Holds an action camera in its open frame under a drone; the owner takes it off by hand for every download. Datum: the frame's tilt axis; lens toward -y, z up; camera's middle at z -26.
- Camera: front face at y -11. The front is free only between x -5.2 (lamps) and x 4.0 (lens housing).
- Frame: 45.3 mm high at y -6.5, tapering 1° a side to its back face at y 11.7. Guide ribs stand 7.8 mm apart at top and bottom, and reach to y 16.4.
- Foam pad: 6 x 26 x 2 mm, bonded inside the strap at z -18.7; to be pressed to 1.35 mm against the camera.
- Mount above: 26 mm over the axis.
- Load: with the lens down, 434 g hangs on it.
- 20,000 a year.

Only a narrow band of the camera's face is free, so a single clip runs down it and hooks behind the frame at both ends. Polycarbonate bears being sprung open again and again, but not at a sharp notch. Left sharp, the inside corners where the legs meet the front could crack in use and drop the camera, so each has a radius of 1.1 mm, half the legs' thickness. It clears the camera, the frame and the foam.

- It is 7.6 mm wide, which leaves 0.2 mm to the lens housing and 0.1 mm a side in the ribs.
- Both legs are 2.2 mm thick and end in 1.5 mm barbs. From the front to the barb a leg is 24 mm long. To pass the frame's front edge it opens by 1.8 mm, which strains it by 1.5 x 2.2 x 1.8 / 24², about 1 %.
- The inner face stands 1.35 mm off the camera. The pressed foam pushes the strap forward and keeps the barbs against the frame without rattle.
- The tips slope outward, so they ride over the frame as the strap is pushed on.
- A raised pad shows the thumb where to press, and an eyed tab on top gives a grip for pulling it off.

The model, in CadQuery:

```python
"""Camera strap. A clip round the camera and its frame; both barbs catch behind the frame, and a foam pad draws them tight."""

import math
import cadquery as cq

CAMERA, CAMERA_AT, LENS_AT = (59, 21, 41), (0, -0.5, -26), (15.7, 7.3)  # its middle from the tilt axis, its lens from its middle
FRAME_WALL, FRAME_PLAY, FRAME_FRONT = 1.7, 0.3, -6.5
FRAME_BACK = CAMERA_AT[1] + CAMERA[1] / 2 + FRAME_WALL
FRAME_SIZE = [CAMERA[k] + 2 * (FRAME_PLAY + FRAME_WALL) + 0.3 for k in (0, 2)]  # at the front
STRAP_WIDTH, STRAP_THICK, STRAP_BARB, STRAP_TIP = 7.6, 2.2, 1.5, 4.2
THUMB_Z = CAMERA_AT[2] + LENS_AT[1]
STRAP_GAP = 1.35
STRAP_FRONT = CAMERA_AT[1] - CAMERA[1] / 2 - STRAP_GAP
CORE = 1.6  # half width of the tab and of the strap's straight middle

front, reach = STRAP_FRONT, FRAME_SIZE[1] / 2
leg = [(front, reach), (FRAME_FRONT, reach), (FRAME_BACK, reach - 0.3), (FRAME_BACK, reach - 0.3 - STRAP_BARB), (FRAME_BACK + 0.6, reach - 0.3 - STRAP_BARB), (FRAME_BACK + STRAP_TIP, reach + 0.3),
       (FRAME_BACK + STRAP_TIP, reach + STRAP_THICK - 0.3), (front - 0.6, reach + STRAP_THICK), (front - STRAP_THICK, reach + STRAP_THICK - 1)]
outline = [(0, y, CAMERA_AT[2] + z) for y, z in leg] + [(0, y, CAMERA_AT[2] - z) for y, z in leg[::-1]]
profile = cq.Wire.makePolygon(outline, close=True)
profile = profile.fillet2D(STRAP_THICK / 2, [v for v in profile.Vertices() if abs(v.Y - front) < 0.01])  # the legs flex most at these inside corners, and would crack at a sharp notch


def section(x):
    """The strap's outline at x, drawn in by the taper."""
    return profile.offset2D(-x * math.tan(math.radians(0.7)), "intersection")[0].translate(cq.Vector(x, 0, 0))


core = cq.Workplane("YZ").add(profile.translate(cq.Vector(-CORE, 0, 0))).toPending().extrude(2 * CORE)
side = cq.Workplane(obj=cq.Solid.makeLoft([section(CORE), section(STRAP_WIDTH / 2)]))

# eyed tab, gripped between finger and thumb
tab = (
    cq.Workplane("YZ", origin=(-CORE, -5, CAMERA_AT[2] + reach + 7.5))
    .moveTo(-4.6, -7)
    .lineTo(4.6, -7)
    .lineTo(4.6, 0)
    .threePointArc((0, 4.6), (-4.6, 0))
    .close()
    .moveTo(0, 0)
    .circle(2)
    .extrude(2 * CORE)
)

# thumb pad
pad = (
    cq.Workplane("XZ", origin=(0, front - STRAP_THICK + 0.2, THUMB_Z))
    .ellipse(STRAP_WIDTH / 2 - 0.3, 5)
    .extrude(0.7)
)

result = core.union(tab).union(side).union(side.mirror("YZ")).union(pad)
```
